A Ø90 column slides and turns through the top of a robot's body. A loose PTFE ring round it keeps dust in. This part keeps that ring from falling out of its recess.
- The ring is Ø100 outside and Ø90.2 inside. It floats 1 mm to any side in a Ø102 recess that is open downward.
- The face round the recess is flat, reaches out to Ø119.9, and has four M3 threads on Ø111, 90° apart.
- Everything sits in a Ø120 bore that runs 10 mm further down.
- The column must not be touched.
- The only load is the ring's own 13 g and its drag.
- Needed: 150 a year.

With almost no load, a flat ring of 3 mm 5052 sheet does the job. It is laser cut, and the four holes are then countersunk in a jig.

The Ø92 bore leaves 1 mm round the column. It still supports the PTFE ring when that has floated fully to one side: the ring's edge is then 49 mm from the axis and the bore's edge 46, so 3 mm overlap.

The outside is Ø119, which drops into the Ø120 bore with 0.5 mm all round. The screws locate the part well enough, since nothing runs on it. A countersink for M3 is 1.7 mm deep, so 3 mm sheet takes the heads flush and keeps 1.3 mm of straight hole below them.

The part in CadQuery (millimetres):

```python
"""Seal retainer."""

import cadquery as cq

FLANGE_PILOT = 120
RETAINER_T = 3
RETAINER_PCD = 111
COLUMN_D = 90
CLEAR = {2: 2.4, 3: 3.4, 4: 4.5, 5: 5.5, 6: 6.6}

result = (
    cq.Workplane("XY")
    .circle((FLANGE_PILOT - 1) / 2)
    .circle((FLANGE_PILOT - 1) / 2 - (FLANGE_PILOT - COLUMN_D - 3) / 2)
    .extrude(RETAINER_T)
    .faces("<Z")
    .workplane(origin=(0, 0, 0))
    .polarArray(RETAINER_PCD / 2, 0, 360, 4)
    .cskHole(CLEAR[3], 2.24 * 3, 90)
)
```
